- A robot's turning column is stopped at both ends of its travel by a lug that strikes an upright steel pin. This piece softens the contact.
- Datum: the middle of the pin's top face.
- Pin: 15.96 mm in diameter, standing 23 mm out of the base. It bends to absorb most of a full-speed blow of 141 J, at about 11 kN, and is then replaced.
- Lug: 17 mm wide, arriving level from either side; its lower edge is 10 mm below the datum, and its end reaches 5 mm past the pin's axis.
- Room: the column's rim passes 14 mm from the pin's axis.
- It must stay on in any mounting position, upside down included, and come off by hand tools.
- Workshop air, up to 45 °C. 1,500 a year, plus spares.

The pin absorbs most of the energy, so this piece mainly has to keep metal off metal and stay in place. A cap does both in light contact. I turn it from polyurethane rod of 60 Shore D, which is tough enough for repeated light contact. It does not outlast a full-speed blow: 11 kN on the 13 x 10 mm where lug and pin overlap is 85 MPa, which crushes the wall and may cut it through to the pin. So a new cap goes on with each new pin.

The bore is 15.7 mm, 0.26 mm under the pin, so the cap grips by its own stretch and needs no glue or screw. A 0.5 mm chamfer at the mouth starts it on the pin. A 2 mm hole through the middle of the crown lets the air out. In a blind bore, with 2 mm still to go, air that has not leaked past the pin is squeezed to an eleventh of its volume and pushes the cap back with some 200 N.

The outside is 25 mm. That leaves 1.5 mm to the passing rim and a wall of 4.65 mm. The crown is 3 mm thick. The full length of 26 mm covers all 23 mm of exposed pin, so the lug meets plastic at either side. The crown's edge has a 1.5 mm chamfer.

The model, in build123d:

```python
"""Stop buffer. Z = 0 is the crown's outer face, 3 mm above the pin's top face; Z runs down the pin to the mouth."""

from build123d import *

LEAD_IN = 0.5
BUFFER_D = 25
BUFFER_H = 26
BUFFER_CROWN = 3
BUFFER_GRIP = 0.3
BUFFER_VENT = 2  # lets the air out of the bore as the cap goes on
STOP_PIN_D = 16
CUT = Mode.SUBTRACT


def spin(*corners, mode=Mode.ADD):
    """Revolves a polygon of (radius, z) or (radius, z, fillet) about Z."""
    face = Face(Wire.make_polygon([(c[0], 0, c[1]) for c in corners]))
    for r, z, radius in (c for c in corners if len(c) == 3):
        face = face.fillet_2d(radius, [face.vertices().sort_by_distance((r, 0, z))[0]])
    return revolve(face, Axis.Z, mode=mode)


def machined(blank, room, cuts):
    """A blank less its hollow and all that is machined, one set-up after another."""
    with BuildPart() as piece:
        add(blank)
        if room:
            add(room, mode=CUT)
        for side in dict.fromkeys(cut.side for cut in cuts):
            add([solid for cut in cuts if cut.side == side for solid in cut.solids()], mode=CUT)
    return piece.part


BUFFER_BORE = (STOP_PIN_D - BUFFER_GRIP) / 2
BUFFER_PROFILE = ([(BUFFER_D / 2 - 1.5, 0), (BUFFER_D / 2, 1.5), (BUFFER_D / 2, BUFFER_H - LEAD_IN), (BUFFER_D / 2 - LEAD_IN, BUFFER_H)],
                  [(BUFFER_VENT / 2, 0), (BUFFER_VENT / 2, BUFFER_CROWN), (BUFFER_BORE, BUFFER_CROWN), (BUFFER_BORE, BUFFER_H - LEAD_IN), (BUFFER_BORE + LEAD_IN, BUFFER_H)])
profile = BUFFER_PROFILE
cuts = ()
groove = None

outside, inside = profile
with BuildPart() as blank:
    spin(*outside, *inside[::-1])
    if groove:
        r, start, end = groove
        spin((r, start), (r + 3, start), (r + 3, end), (r, end), mode=CUT)

result = machined(blank.part, None, cuts)
```
